This is the backbone of a removable brush unit for a solar panel cleaner. Take the middle of its length, its rear face and its underside as datum.

Two hanging lugs, 15.9 mm wide, bear on the rear face 275.5 mm either side of the middle, from 4 to 60 mm up. At each end an arm, 15.9 mm thick and 60 mm high, stands on the front face with its outer side 694.1 mm from the middle. The arms carry the roller, whose axis is 161 mm ahead of the rear face. A 40 mm motor lies along the front, its axis 51.5 mm from the rear face. Edge sensors go on the rear at 185 or 624 mm, adjustable, with their leads protected. Covers, a handle and splash hoods also need fixing points. Left of the middle, seen from behind, the front face also takes a bulkhead at 332 mm, the motor driver that the sensors' leads run to at 395 mm, and the covers' end cap at 497 mm.

Allow 100 N at either end of the roller. It is hosed down daily. Two per robot make 240 a year.

The roller sits well ahead of the beam, so twist matters as much as bending. I use a closed box, 30 by 60 mm, which leaves 1.5 mm to the motor. With 100 N at one end and 419 mm of overhang, the bending stress is 41,900 / 11,500 = 3.6 MPa, and the roller's end drops about 0.5 mm: half from twist, and half from bending of the overhang and of the 551 mm between the lugs.

Two 8 mm T-slots in the rear face take the lugs' screws and let the sensors slide. The leads run inside the box. The front wall is 4 mm and the flanges 6 mm, so that covers, handle and hoods can screw straight into tapped holes. The arms' screws sit inside: 9.5 mm holes in the rear let their heads pass to the front wall.

A plate closes each end of the box, and hose water gets in through the open holes in the rear. The lowest of them starts about 4 mm above the hollow's floor, so they alone would leave nearly 0.1 litre inside. The bottom flange therefore has a 6 mm drain hole at each end, 686 mm from the middle and 19 mm from the rear face, where no cover lies under it.

At 240 lengths of 1,388 mm, about 330 m a year, a dedicated 6063-T6 extrusion is reasonable. It is sawn, then drilled and tapped in a jig.

The part in FreeCAD (millimetres):

```python
"""Beam. X points forward, Y left and Z up. The rear face is at x = 326, the underside at z = 53 and the middle of the length at y = 0."""

import FreeCAD as App
import Part
from FreeCAD import Vector
import math

GAUGE_14 = 1.9
PLATE_10 = 9.53
PLATE_16 = 15.88
CLEAR = {3: 3.4, 4: 4.5, 5: 5.5, 6: 6.6, 8: 9}
HANDLE_SPAN = 140
EAR = 10
TRACK_Y = 185
ARM_Y = 258
ARM_FACE = ARM_Y + PLATE_10
LUG_Y = ARM_FACE + PLATE_16 / 2
BEAM_X, BEAM_W, BEAM_Z, BEAM_H, UNIT_Y = 326, 30, 83, 60, 696
BEAM_FACE, BEAM_TOP, BEAM_FOOT = BEAM_X + BEAM_W, BEAM_Z + BEAM_H / 2, BEAM_Z - BEAM_H / 2
BEAM_Y = UNIT_Y - GAUGE_14
BEAM_WALL, BEAM_FRONT, BEAM_FLANGE = 2.5, 4, 6
SLOTS, SLOT_MOUTH, SLOT_LIP, SLOT_W, SLOT_FLOOR = (68, 98), 8.2, 2.2, 15, BEAM_X + 7.2  # slot 8
TOP_SCREW_X, BEAM_HANDLE_Y, KEY_HOLE_D = 345, -119, 9.5
END_ARM_MID = BEAM_Y - PLATE_16 / 2
MOTOR_COVER_SCREWS, DRIVER_COVER_SCREWS = (-620, -320, -10, 310), (360, 465)
BULKHEAD_Y = 332
BRUSH_DRIVER, BRUSH_DRIVER_Y = (70, 44, 22), 395
END_CAP_SCREWS = [(497, 66), (497, 100)]
LEAD_EXIT_Y, LEAD_HOLE_D, LEAD_EXIT_D, LEAD_RUN = 473, 6.5, 12, 24
BEAM_DRAIN_Y, BEAM_DRAIN_D = 686, 6
SENSOR_Y = {"rear": 624, "front": TRACK_Y}  # on the robot's rear and front brush unit; every beam is drilled for both
LEDGE_SCREWS = (590, 660)
X, Y, Z = Vector(1, 0, 0), Vector(0, 1, 0), Vector(0, 0, 1)


def outline(*corners):
    """A face through corners (x, z), or (x, z, radius) where they are rounded."""
    points, runs = [Vector(c[0], 0, c[1]) for c in corners], []
    for k, (corner, p) in enumerate(zip(corners, points)):
        if len(corner) > 2:
            back, on = (points[k - 1] - p).normalize(), (points[(k + 1) % len(points)] - p).normalize()
            half = back.getAngle(on) / 2
            reach = corner[2] / math.tan(half)
            middle = p + (back + on).normalize() * (corner[2] / math.sin(half) - corner[2])
            runs.append((p + back * reach, middle, p + on * reach))
        else:
            runs.append((p,))
    edges = []
    for run, following in zip(runs, runs[1:] + runs[:1]):
        if len(run) == 3:
            edges.append(Part.Arc(*run).toShape())
        if (run[-1] - following[0]).Length > 1e-6:
            edges.append(Part.LineSegment(run[-1], following[0]).toShape())
    return Part.Face(Part.Wire(edges))


def across(face, y0, y1):
    """Extrudes a side view (x, z) from y0 to y1."""
    return face.translated(Y * y0).extrude(Y * (y1 - y0))


def drill(d, depth, way, points):
    """Cylinders for holes, sunk at the points into a face that looks that way."""
    return [Part.makeCylinder(d / 2, depth, Vector(*p), way * -1) for p in points]


def beam_section():
    """The corners (x, z) of the extrusion's outside, with two T-slots, and of its two hollows."""
    lip, wall = BEAM_X + SLOT_LIP, SLOT_FLOOR + BEAM_WALL
    half = [(BEAM_X, SLOT_MOUTH / 2), (lip, SLOT_MOUTH / 2), (lip, SLOT_W / 2), (SLOT_FLOOR, SLOT_W / 2)]
    slots = [(x, z + dz) for z in SLOTS[::-1] for x, dz in half + [(x, -dz) for x, dz in half[::-1]]]
    outside = [(BEAM_X, BEAM_FOOT, 1.5), (BEAM_FACE, BEAM_FOOT, 0.5), (BEAM_FACE, BEAM_TOP, 0.5), (BEAM_X, BEAM_TOP, 1.5), *slots]
    hollows = [(wall, BEAM_FACE - BEAM_FRONT, BEAM_H / 2 - BEAM_FLANGE), (lip, SLOT_FLOOR, 5)]
    return outside, [[(x0, BEAM_Z - h, 1), (x1, BEAM_Z - h, 1), (x1, BEAM_Z + h, 1), (x0, BEAM_Z + h, 1)] for x0, x1, h in hollows]


outside, hollows = beam_section()
beam = across(outline(*outside), -BEAM_Y, BEAM_Y)
for hollow in hollows:
    beam = beam.cut(across(outline(*hollow), -BEAM_Y, BEAM_Y))

ties = [(y, z) for y in (-END_ARM_MID, BULKHEAD_Y, END_ARM_MID) for z in SLOTS]
holes = [
    *drill(CLEAR[5], BEAM_FRONT, X, [(BEAM_FACE, y, z) for y, z in ties]),
    *drill(KEY_HOLE_D, 12, -X, [(BEAM_X, y, z) for y, z in ties]),  # the heads pass in to the front wall
    *drill(CLEAR[6], BEAM_W, X, [(BEAM_FACE, s * LUG_Y, z) for s in (-1, 1) for z in SLOTS]),  # for the key of the lugs' screws
    *drill(LEAD_HOLE_D, 12, -X, [(BEAM_X, s * (y - LEAD_RUN), SLOTS[1]) for s in (-1, 1) for y in SENSOR_Y.values()]),
    *drill(BEAM_DRAIN_D, BEAM_FLANGE, -Z, [(TOP_SCREW_X, s * BEAM_DRAIN_Y, BEAM_FOOT) for s in (-1, 1)]),  # drains, outside the covers
    *drill(LEAD_EXIT_D, BEAM_FRONT, X, [(BEAM_FACE, LEAD_EXIT_Y, BEAM_Z)]),
    *drill(3, BEAM_FRONT, X, [(BEAM_FACE, BRUSH_DRIVER_Y + i * (BRUSH_DRIVER[0] + EAR) / 2, BEAM_Z) for i in (-1, 1)]),
    *drill(4, BEAM_FRONT, X, [(BEAM_FACE, y, z) for y, z in END_CAP_SCREWS]),
    *drill(4, BEAM_FLANGE, Z, [(TOP_SCREW_X, s * y, BEAM_TOP) for s in (-1, 1) for y in (*LEDGE_SCREWS, END_ARM_MID)]),
    *drill(5, BEAM_FLANGE, Z, [(TOP_SCREW_X, BEAM_HANDLE_Y + i * HANDLE_SPAN / 2, BEAM_TOP) for i in (-1, 1)]),
    *drill(4, BEAM_FLANGE, -Z, [(TOP_SCREW_X, y, BEAM_FOOT) for y in MOTOR_COVER_SCREWS + DRIVER_COVER_SCREWS]),
]

result = beam.cut(holes).removeSplitter()
Part.show(result)
```
